We need a cover for the crank side of a pasta machine, to hide nuts, rod ends and a bearing. Positions are (y, z) from the base's middle and the worktop; x runs outward from the side plate's inner face.

The plate has an outward rim, 1.2 mm thick and 6 mm high. Its outer corners are (±31, 8.5), (26.2, 70), (54, 74), (64.5, 86), (64.5, 105), (41.5, 124), (−30.5, 124), (−46.5, 94) and (−25.5, 79), rounded by 5 mm, but 3 at the foot, 13 at (26.2, 70) and 24 at (−25.5, 79). The plate's foot flange rises to z 9.7.

A 12 mm crank socket turns at (30.3, 98) and ends at x 14.8. A fixed 18 mm clamp sleeve at (0, 31.5) ends at x 15.5 and must take the clamp alone. A post at (−13.7, 87.5) takes an M3 countersunk screw; its 90° mouth opens to 5.6 mm at x 14.7. Hands only, brushed dry. 50,000 a year.

The cover carries no load, so 0.6 mm DC01 steel is enough, drawn and painted black. Its wall follows the plate's rim 0.1 mm inside it and overlaps it by 3.6 mm. The rim locates the cover at the top and both sides, and one screw holds it.

The upper part stands 16.2 mm out, which leaves 0.8 mm between its inner face and the turning socket. The leg stands only 14 mm out, so the clamp sleeve projects 1.5 mm and the clamp can't press on thin sheet. The step between them is blended with 15 mm radii, and the outer edge has 3 mm, to draw without tearing.

At the screw, a 90° dimple 1.65 mm deep nests in the post's mouth. It centres the cover and sinks the screw head. Holes of 13.5 mm for the socket and 18.3 mm for the sleeve are pierced after drawing. The lower edge stops at z 11.5, clear of the foot flange.

The part in CadQuery (millimetres):

```python
"""Crank side cover. It is drawn with x outward, then mirrored: the finished part stands out toward -x."""

from math import cos, radians, sin, tan
import cadquery as cq

PLATE_T = 1.2
PLATE_BEND = 1.2
RIM = 6
FLOOR, TOP, LEG_HALF, LEG_TAPER = 8.5, 124, 31, 4.5
SLANT_Y, SLANT = -30.5, 28  # the plate's slanted edge: y of its top end, and degrees from upright
CLAMP_Z = 31.5
SLEEVE_D = 18
COVER_T, COVER_R, COVER_OUT, COVER_PLAY = 0.6, 3, 16.2, 0.1
LEG_OUT, STEP_LOW, STEP_HIGH, COVER_FOOT = 14, 61, 72, 11.5
POST_SCREW = 3.2
DIMPLE_D = 6.9
DIMPLE_DEEP = 1.65
DIMPLE_FLOOR = DIMPLE_D - 2 * DIMPLE_DEEP  # countersunk away after piercing, so that the head bears on the cone
SIDE_POST = (-13.7, 87.5)
DIAL_Y = 5
AXIS_Z = 98
CENTRES = 25.3
DRIVE_Y = DIAL_Y + CENTRES
SOCKET_D = 12


def polar(r, angle):
    return cq.Vector(r * cos(radians(angle)), r * sin(radians(angle)))


def slant(down):
    """(y, z) of a point so far down the plate's slanted edge."""
    return (cq.Vector(SLANT_Y, TOP) + polar(down, 270 - SLANT)).toTuple()[:2]


def outline(plane, corners, inset):
    """A closed profile round (x, y, radius) corners, drawn in by the inset."""
    points = [cq.Vector(x, y) for x, y, r in corners]
    profile = cq.Workplane(plane)
    for i, (x, y, r) in enumerate(corners):
        corner = points[i]
        back = (points[i - 1] - corner).normalized()
        ahead = (points[(i + 1) % len(points)] - corner).normalized()
        half = back.getAngle(ahead) / 2
        start = corner + back * (r / tan(half))
        end = corner + ahead * (r / tan(half))
        middle = corner + (back + ahead).normalized() * (r / sin(half) - r)
        profile = profile.lineTo(start.x, start.y) if i else profile.moveTo(start.x, start.y)
        if r:
            profile = profile.threePointArc(middle.toTuple()[:2], end.toTuple()[:2])
    profile = profile.close()
    return profile.offset2D(-inset) if inset else profile


def leg(z):
    return LEG_HALF - (z - FLOOR) * tan(radians(LEG_TAPER))


def side_corners(floor, r):
    """(y, z, radius) round a side plate."""
    return [(-leg(floor), floor, r), (leg(floor), floor, r), (leg(70), 70, 13), (54, 74, 5), (64.5, 86, 5), (64.5, 105, 5), (41.5, TOP, 5),
            (*slant(0), 5), (*slant(34), 5), (-leg(79), 79, 24)]


def dimple(at, inset):
    """The countersunk seat of a cover screw; it nests in the mouth of the post."""
    deep, r = DIMPLE_DEEP, DIMPLE_D / 2 + inset * tan(radians(22.5))
    seat = cq.Solid.makeCone(r - deep, r, deep, cq.Vector(COVER_OUT - inset - deep, *at), cq.Vector(1, 0, 0))
    return cq.Workplane(obj=seat)


def side_cover_form(inset):
    # the leg is shallower than the upper part
    step = outline("XZ", [(-5, -5, 0), (LEG_OUT, -5, 0), (LEG_OUT, STEP_LOW, 15), (COVER_OUT, STEP_HIGH, 15),
                          (COVER_OUT, TOP + 5, 0), (-5, TOP + 5, 0)], inset).extrude(TOP, both=True)
    form = outline("YZ", side_corners(0, 6), PLATE_T + COVER_PLAY + inset).extrude(COVER_OUT + 1).intersect(step)
    walls = form.faces().filter(lambda face: abs(face.normalAt().x) < 0.01)
    form = walls.edges().filter(lambda edge: edge.BoundingBox().xmin > RIM).fillet(COVER_R - inset)
    return form.cut(dimple(SIDE_POST, inset))


def side_cover_holes():
    return [(*SIDE_POST, POST_SCREW), (DRIVE_Y, AXIS_Z, SOCKET_D + 1.5), (0, CLAMP_Z, SLEEVE_D + 0.3)]


def cover(form, holes):
    """The first hole is the screw's."""
    shell = form(0).cut(form(COVER_T))
    for y, z, d in holes:
        shell = shell.cut(cq.Workplane("YZ").center(y, z).circle(d / 2).extrude(COVER_OUT))
    y, z, d = holes[0]
    seat = cq.Workplane("YZ", origin=(COVER_OUT - DIMPLE_DEEP, y, z))
    return shell.copyWorkplane(seat).cskHole(d, DIMPLE_FLOOR, 90, depth=COVER_T)


room = (
    cq.Workplane("XY")
    .box(COVER_OUT, 2 * TOP, TOP, centered=(False, True, False))
    .translate((PLATE_T + PLATE_BEND, 0, COVER_FOOT))
)

result = cover(side_cover_form, side_cover_holes()).intersect(room).mirror("YZ")
```
